- The longer half of a lap belt that holds an adult in a turning, tilting seat.
- One end goes to a steel fitting bolted to the seat's side frame, the other to a quick-release buckle.
- Each fitting has a closed slot for 50 mm webbing and a 6 mm round bar behind it.
- Datum: the side fitting's bar. With the belt pulled straight, the buckle's bar lies 380 mm away.
- Length is adjusted in the other half of the belt.
- Allow for a pull of 800 N.
- It is worn next to clothing and flexes at both bars each time it is used.
- One a year.

Both fittings have closed slots, so the belt can't be sewn up beforehand: each end is threaded through, brought round the bar and sewn back on itself.

I use 50 mm webbing, 2 mm thick, cut and sewn by hand. At 800 N it carries 800 / 100 = 8 MPa. The loop fits closely round the 6 mm bar, so that the fitting doesn't slide about in it, and then eases back on to the strap. A lap of 50 mm leaves room for a square box of stitches with a cross.

Between the bars the belt is a plain 380 mm run. Adjustment belongs to the other half, so there is no slide here to press on the hip. With both loops and laps the webbing is cut about 532 mm long.

CAD program (CadQuery, mm):

```python
"""Long lap belt."""

from math import cos, radians, sin
import cadquery as cq

STRAP_W = 50
STRAP_T = 2
LONG_BELT_RUN = 380
LOOP_R = 4
LOOP_TURN = 40
LOOP_EASE = 8
LOOP_LAP = 50


def sind(angle):
    return sin(radians(angle))


def cosd(angle):
    return cos(radians(angle))


def polar(centre, radius, angle):
    return centre[0] + radius * cosd(angle), centre[1] + radius * sind(angle)


LAP_PITCH = STRAP_T + 0.1


def sewn_loop_half(run, radius=LOOP_R, lap=LOOP_LAP):
    """Round a fitting's bar and back on to the strap, to which the lap is sewn with a box and cross."""
    leg = (radius * (1 + cosd(LOOP_TURN)) - LAP_PITCH - LOOP_EASE * (1 - cosd(LOOP_TURN))) / sind(LOOP_TURN)
    half_t = STRAP_T / 2
    bar = (run, 0)
    ease = polar(polar(bar, radius + LOOP_EASE, 90 + LOOP_TURN), leg, 180 + LOOP_TURN)
    loop_out, loop_in = radius + half_t, radius - half_t
    ease_out, ease_in = LOOP_EASE - half_t, LOOP_EASE + half_t

    return (
        cq.Workplane("XZ")
        .moveTo(run / 2, -loop_out)
        .lineTo(run, -loop_out)
        .threePointArc(polar(bar, loop_out, LOOP_TURN / 2), polar(bar, loop_out, 90 + LOOP_TURN))
        .lineTo(*polar(ease, ease_out, LOOP_TURN - 90))
        .threePointArc(polar(ease, ease_out, LOOP_TURN / 2 - 90), polar(ease, ease_out, -90))
        .line(-lap, 0)
        .line(0, -STRAP_T)
        .lineTo(*polar(ease, ease_in, -90))
        .threePointArc(polar(ease, ease_in, LOOP_TURN / 2 - 90), polar(ease, ease_in, LOOP_TURN - 90))
        .lineTo(*polar(bar, loop_in, 90 + LOOP_TURN))
        .threePointArc(polar(bar, loop_in, LOOP_TURN / 2), polar(bar, loop_in, -90))
        .lineTo(run / 2, -loop_in)
        .close()
        .extrude(STRAP_W / 2, both=True)
    )


def make_long_lap_belt():
    half = sewn_loop_half(LONG_BELT_RUN)
    return half.mirror("YZ", (LONG_BELT_RUN / 2, 0, 0), union=True)


result = make_long_lap_belt()
```
